This is the foot of a 230 V rotary motor, 800 a year. It bolts to a flat machine bed (z = 0) with four M8 on a 112 mm square and two 4 mm dowels at (60, -45.5) and (-60, 45.5). A hub foot of 73.96 mm stands on it at z = 8, with six M5 threads at radius 32, the first at 30° from +x, and a 5 mm dowel at 135°; about 90 W of heat passes down here.

A 140 mm cup turns above z = 20, with a lip at radius 65 to 67 reaching down to z = 16.5. Three M8 cable glands enter from +x at z = 8, 16 mm apart. Their plugs, out to radius 58 between -66° and 53°, must be reached from below. A sensor board lies at z = 9, out to radius 66, centred on 70°, held by two M3 screws at radius 62.2, at 49° and 91°. The power cable's earth lug is screwed down at z = 9 by an M4 at radius 62.2, at -58°; hub and cover are earthed through the base. A turning tube of 23.4 mm comes down the middle to z = 1, and the encoder round it has two screws at radius 21.5 that must also be reached from below. The base takes 28 N m of torque, 40 N m of tilt and 300 N down, and must keep out a 1 mm wire.

Heat and 800 pieces a year lead to 6061-T6 milled from solid. All that locates is cut from the top in one set-up, so hub seat and lip groove share an axis. The hub stands in a 74 mm recess, 2 mm deep. Its M5 heads sink 5.5 mm into the underside and leave 2.5 mm of floor under them.

The rim is 140 mm across and 19.5 mm high, which leaves a 0.5 mm seam under the cup. The groove is 135 mm across, so the lip also has 0.5 mm at its side. Together they make a stepped path for dust. Ears 16.5 mm thick take the M8 bolts.

On the cable side a flat pad 60 mm wide gives the glands a square face and an 8 mm wall for their threads. The floor is open under the plugs, with a 3 mm recess for a cover. The black anodising is masked on the hub seat, on the ledge under the earth lug and in the cover's threads, where bare metal carries the earth.

The model, in CadQuery:

```python
"""Base."""

from math import cos, degrees, radians, sin, sqrt
import cadquery as cq

OUTER_D = 140
CUP_Z = 20                  # lower edge of the cup's wall
SEAM = 0.5
RIM_Z = CUP_Z - SEAM
SQUARE, CORNER_R, EAR_Z = 132, 10, 16.5
BLEND_R, PAD_BLEND_R = 8, 3.5
PAD_W = 60
BOLT_PITCH, BOLT_D = 112, 8.5                             # for M8 bolts
BASE_DOWEL_D = 4
BASE_DOWELS = [(60, -45.5), (-60, 45.5)]                  # H7
GLAND_Z, GLAND_PITCH = 8, 16                              # M8 x 1.25
GLAND_YS = (-GLAND_PITCH, 0, GLAND_PITCH)                 # power, encoder, Hall signals
PITCH = {2.5: 0.45, 3: 0.5, 4: 0.7, 5: 0.8, 8: 1.25}
TAP_DRILL = {2.5: 2.05, 3: 2.5, 4: 3.3, 5: 4.2, 8: 6.8}
CLEARANCE = {2.5: 2.9, 3: 3.4, 5: 5.5}
COUNTERBORE = {3: (6, 3.2), 5: (9.5, 5.5)}
POINT = 0.3                 # a drill's point, in diameters
PRESS = 0.01
SLOTS = 27
SLOT_ANGLE = 360 / SLOTS
STATOR_ID = 74
KEY_ANGLE = -90             # of the stator's tooth 0; the sensor board's angle is counted from it
TEETH = [KEY_ANGLE + k * SLOT_ANGLE for k in range(SLOTS)]
LIP_D = 134
HUB_Z = 8
HUB_SEAT_DEPTH = 2
HUB_PCD = 64
HUB_SCREWS = 6
HUB_DOWEL_D = 5
HUB_DOWEL_L = 8
HUB_DOWEL_ANGLE = 135       # at the screws' five other positions the dowel meets solid metal
CABLE_WAY_W = 16
LIP_FLOOR_Z, POCKET_R, GLAND_WALL_X = 15.5, 66.5, 62
LEDGE_Z, TROUGH_Z, TROUGH_RS, TROUGH_ANGLES = 9, 5.5, (40, 58.3), (-86, 104)
ACCESS_D = 48
WINDOW_RS, WINDOW_ANGLES = (40.5, 57.5), (-66, 53)        # the terminal room, open from below: every plug but the encoder's lies in it
BAY_X, BAY_W = 45, 48
POCKET_BLEND_R, BAY_BLEND_R = 7, 3.5
HALL_RELIEF_R, HALL_RELIEF_ARC = 64.3, 30
COVER_LAP = 1.5
COVER_EAR_W = 11
COVER_PLAY = 0.3
COVER_RECESS = 3
COVER_EARS = [(HUB_PCD / 2, 180), (62.5, -38), (62.5, 38)]               # radius, angle
LEDGE_SCREW_R, LEDGE_THREAD_DEPTH = 62.2, 6.2
EARTH_ANGLE, EARTH_THREAD_DEPTH = -58, 5.8
CABLE_R = 53.3
HALL_ANGLE = TEETH[12]      # the middle tooth of a group of three
HALL_SCREW_ANGLES = (-21, 21)


def polar(r, angle):
    return r * cos(radians(angle)), r * sin(radians(angle))


def circle_of(pcd, count, start=0):
    return [polar(pcd / 2, start + k * 360 / count) for k in range(count)]


BOLT_SPOTS = [(x * BOLT_PITCH / 2, y * BOLT_PITCH / 2) for x, y in ((1, 1), (-1, 1), (-1, -1), (1, -1))]
HUB_SPOTS = circle_of(HUB_PCD, HUB_SCREWS, 180 / HUB_SCREWS)
HUB_DOWEL_SPOT = polar(HUB_PCD / 2, HUB_DOWEL_ANGLE)
COVER_SPOTS = [polar(*ear) for ear in COVER_EARS]
HALL_SPOTS = [polar(LEDGE_SCREW_R, HALL_ANGLE + a) for a in HALL_SCREW_ANGLES]
EARTH_SPOT = polar(LEDGE_SCREW_R, EARTH_ANGLE)


def sector(inner, outer, arc, middle=0):
    """A piece of a ring, arc degrees long."""
    start, end = middle - arc / 2, middle + arc / 2
    return (
        cq.Workplane()
        .moveTo(*polar(inner, start))
        .lineTo(*polar(outer, start))
        .threePointArc(polar(outer, middle), polar(outer, end))
        .lineTo(*polar(inner, end))
        .threePointArc(polar(inner, middle), polar(inner, start))
        .close()
    )


def sharp(body):
    """The upright edges of a body at which two faces meet at an angle."""
    def is_sharp(edge):
        faces = edge.ancestors(body.val(), "Face").Faces()
        normals = [face.normalAt(edge.Center()) for face in faces]
        return len(normals) == 2 and abs(normals[0].dot(normals[1])) < 0.999

    return body.edges("|Z").filter(is_sharp)


def drill_depth(size, depth):
    return depth + 1.6 * PITCH[size]


def blind_hole(d, depth, drill, drilled):
    """A tapped or reamed hole from z = 0 down, with the drilled hole and its point below."""
    return (
        cq.Workplane("XZ")
        .polyline([(0, 0), (d / 2, 0), (d / 2, -depth), (drill / 2, -depth), (drill / 2, -drilled),
                   (0, -drilled - POINT * drill)])
        .close()
        .revolve(360, (0, 0), (0, 1))
    )


def tapped(size, depth):
    return blind_hole(size, depth, TAP_DRILL[size], drill_depth(size, depth))


def reamed(d, depth):
    return blind_hole(d, depth, d - 0.2, depth + 0.6)


def cylinders(spots, d, height):
    return cq.Workplane().pushPoints(spots).circle(d / 2).extrude(height)


def rim_outline():
    """The round of the rim with the pad for the glands, its corners still sharp."""
    pad_x = sqrt((OUTER_D / 2) ** 2 - (PAD_W / 2) ** 2)
    return (
        cq.Workplane()
        .moveTo(OUTER_D / 2, -PAD_W / 2)
        .lineTo(OUTER_D / 2, PAD_W / 2)
        .lineTo(pad_x, PAD_W / 2)
        .threePointArc((-OUTER_D / 2, 0), (pad_x, -PAD_W / 2))
        .close()
    )


def eared_body():
    body = (
        cq.Workplane()
        .rect(SQUARE, SQUARE)
        .extrude(EAR_Z)
        .edges("|Z")
        .fillet(CORNER_R)
        .union(rim_outline().extrude(EAR_Z))
    )
    body = sharp(body).filter(lambda e: e.Center().x < SQUARE / 2 - 1).fillet(BLEND_R)
    return sharp(body).filter(lambda e: e.Center().x < OUTER_D / 2 - 1).fillet(PAD_BLEND_R)


def rim():
    body = rim_outline().extrude(RIM_Z)
    return sharp(body).filter(lambda e: e.Center().x < OUTER_D / 2 - 1).fillet(PAD_BLEND_R)


def pocket():
    wall_y = sqrt(POCKET_R ** 2 - GLAND_WALL_X ** 2)
    body = (
        cq.Workplane()
        .moveTo(GLAND_WALL_X, -wall_y)
        .lineTo(GLAND_WALL_X, wall_y)
        .threePointArc((-POCKET_R, 0), (GLAND_WALL_X, -wall_y))
        .close()
        .extrude(RIM_Z)
    )
    return sharp(body).fillet(POCKET_BLEND_R)


def between(radii, angles):
    return sector(*radii, angles[1] - angles[0], sum(angles) / 2)


def trough():
    """Room under the power socket and the Hall board."""
    return sharp(between(TROUGH_RS, TROUGH_ANGLES).extrude(RIM_Z)).fillet(POCKET_BLEND_R)


def hall_relief():
    """Widens the trough under the Hall sensors' legs."""
    return sharp(sector(CABLE_R, HALL_RELIEF_R, HALL_RELIEF_ARC, HALL_ANGLE).extrude(RIM_Z)).fillet(BAY_BLEND_R)


def opening(height, lap=0, ear_w=0):
    """Through the base's floor: the encoder's opening, its cable's way, the terminal room and the bay behind the glands."""
    lap_angle = degrees(lap / WINDOW_RS[0])
    window = between((WINDOW_RS[0] - lap, WINDOW_RS[1] + lap), (WINDOW_ANGLES[0] - lap_angle, WINDOW_ANGLES[1] + lap_angle))
    body = (
        cq.Workplane()
        .circle(ACCESS_D / 2 + lap)
        .extrude(height)
        .union(cq.Workplane().box(CABLE_R, CABLE_WAY_W + 2 * lap, height, centered=(False, True, False)))
        .union(window.extrude(height))
        .union(
            cq.Workplane(origin=(BAY_X, 0, 0))
            .box(GLAND_WALL_X - BAY_X + lap, BAY_W + 2 * lap, height, centered=(False, True, False))
        )
    )
    for r, angle in COVER_EARS if ear_w else ():
        body = body.union(
            cq.Workplane()
            .center(r - COVER_EAR_W / 2, 0)
            .slot2D(COVER_EAR_W + ear_w, ear_w)
            .extrude(height)
            .rotate((0, 0, 0), (0, 0, 1), angle)
        )
    return sharp(body).fillet(BAY_BLEND_R)


def cover(height, play=0):
    return opening(height, COVER_LAP + play, COVER_EAR_W + 2 * play)


base = (
    eared_body()
    .union(rim())
    .cut(cq.Workplane(origin=(0, 0, LIP_FLOOR_Z)).circle(LIP_D / 2 + SEAM).extrude(RIM_Z))
    .cut(pocket().translate((0, 0, LEDGE_Z)))
    .cut(trough().translate((0, 0, TROUGH_Z)))
    .cut(hall_relief().translate((0, 0, TROUGH_Z)))
)

# seat of the hub
base = (
    base.union(cq.Workplane().circle(TROUGH_RS[0]).extrude(HUB_Z + HUB_SEAT_DEPTH))
    .cut(cq.Workplane(origin=(0, 0, HUB_Z)).circle(STATOR_ID / 2).extrude(HUB_SEAT_DEPTH))
    .edges("%CIRCLE")
    .filter(lambda e: abs(e.radius() - STATOR_ID / 2) < 0.01 and e.Center().z > HUB_Z + HUB_SEAT_DEPTH / 2)
    .chamfer(0.3)
)

base = (
    base.cut(opening(LIP_FLOOR_Z))
    .cut(cover(COVER_RECESS, COVER_PLAY))
    .cut(cylinders(BOLT_SPOTS, BOLT_D, RIM_Z))
    .cut(cylinders(BASE_DOWELS, BASE_DOWEL_D, RIM_Z))
    # blind, so that the dowel cannot work its way out
    .cut(reamed(HUB_DOWEL_D - 2 * PRESS, HUB_DOWEL_L / 2).translate((*HUB_DOWEL_SPOT, HUB_Z)))
    .cut(cylinders(HUB_SPOTS, CLEARANCE[5], RIM_Z))
    .cut(cylinders(HUB_SPOTS, *COUNTERBORE[5]))
    .cut(cylinders(COVER_SPOTS, 3, LEDGE_Z))
)
for spot in HALL_SPOTS:
    base = base.cut(tapped(3, LEDGE_THREAD_DEPTH).translate((*spot, LEDGE_Z)))
base = base.cut(tapped(4, EARTH_THREAD_DEPTH).translate((*EARTH_SPOT, LEDGE_Z)))
base = base.cut(
    cq.Workplane("YZ", origin=(OUTER_D / 2, 0, 0))
    .pushPoints([(y, GLAND_Z) for y in GLAND_YS])
    .circle(8 / 2)
    .extrude(-(OUTER_D / 2 - GLAND_WALL_X + 2 * PITCH[8]))
)

result = base
```
